- Function: passes a coil spring's force to a rotating cam, so that the spring pushes a hand switch toward on or off.
- Distances are from the cam's axis. The two-lobed cam is greased glass-filled nylon, 7.8 mm thick, 11.1 mm in radius at its root and 16.9 mm at its crests.
- With the switch on, the slider rests on a flank of the cam with its tip at 13.3 mm, and a crest stands 28° to one side. The slider then moves between 11.2 and 16.9 mm.
- It runs in a straight guide 14.4 mm wide and 7.6 mm deep, closed by a steel plate. The guide ends 30.8 mm out. Stop lugs sweep just beyond the guide's floor.
- The spring is 10 mm in outside diameter, in a pocket 10.4 mm deep from the same plate. Its inner end sits 18.3 mm out when on.
- Spring force: 77 N when on, about 123 N at the crest.
- Four per switch, 200,000 a year, for indoor cabinets.

A 10 mm spring has to push through a slider that has only 7.6 mm of guide depth. A closed cup round the spring would not fit, so I use a fork that is open on both faces.

- **Material:** injection-moulded acetal, because it slides well on greased nylon.
- **Thickness:** 7.2 mm leaves 0.4 mm of play in the guide, whose floor keeps the slider off the stop lugs.
- **Fork:** 14 mm wide with a 10.4 mm gap, which leaves two 1.8 mm prongs beside the spring. Their outer sides run in the guide.
- **Length:** 13.5 mm. At the crest its end is at 16.9 + 13.5 = 30.4 mm, inside the guide's 30.8 mm.
- **Spring seat:** 5 mm behind the tip, which puts the spring's end at 18.3 mm when on.
- **Point:** a 2.5 mm radius rides the cam. Its sides slope back at 32°, because when on the neighbouring crest stands about 15 mm up, and a square end at 13.3 mm would hit it.
- **Draft:** 0.6° lets it leave the mould.

CAD program (OpenSCAD, mm):

```openscad
// Detent slider. A fork round the detent spring, with a blunt point. The point's tip is at the origin.

$fn = 96;

DRAFT = 0.6;  // degrees
PLAY = 0.2;   // a side, running
SLIDER_W = 14;
SLIDER_T = 7.2;
SLIDER_L = 13.5;
SLIDER_SEAT = 5;
TIP_R = 2.5;
TIP_SLOPE = 32;
SPRING_D = 10;

point = TIP_R * (1 - 1 / cos(TIP_SLOPE));
corner_r = 2 * PLAY;
taper = tan(DRAFT);
eps = 0.01;

// Round corner of the body, narrowing upwards
module round_corner(r) {
    cylinder(h = SLIDER_T, r1 = r, r2 = r - SLIDER_T * taper);
}

// Sharp corner of the body, r from its centre to each side
module sharp_corner(r) {
    linear_extrude(height = SLIDER_T, scale = 1 - SLIDER_T * taper / r)
        square(2 * r, center = true);
}

module body() {
    x = SLIDER_W / 2 - corner_r;
    hull() {
        translate([0, TIP_R, 0]) round_corner(TIP_R);
        for (side = [-1, 1]) {
            translate([side * x, point + x * tan(TIP_SLOPE) + corner_r / cos(TIP_SLOPE), 0])
                round_corner(corner_r);
            translate([side * (SLIDER_W / 2 - 1), SLIDER_L - 1, 0])
                sharp_corner(1);
        }
    }
}

// Room for the spring, widening upwards and open at the fork's end
module spring_slot() {
    x = SPRING_D / 2 + PLAY - corner_r;
    hull()
        for (side = [-1, 1], y = [SLIDER_SEAT, SLIDER_L])
            translate([side * x, y + corner_r, -eps])
                cylinder(h = SLIDER_T + 2 * eps,
                         r1 = corner_r - eps * taper,
                         r2 = corner_r + (SLIDER_T + eps) * taper);
}

difference() {
    body();
    spring_slot();
}
```
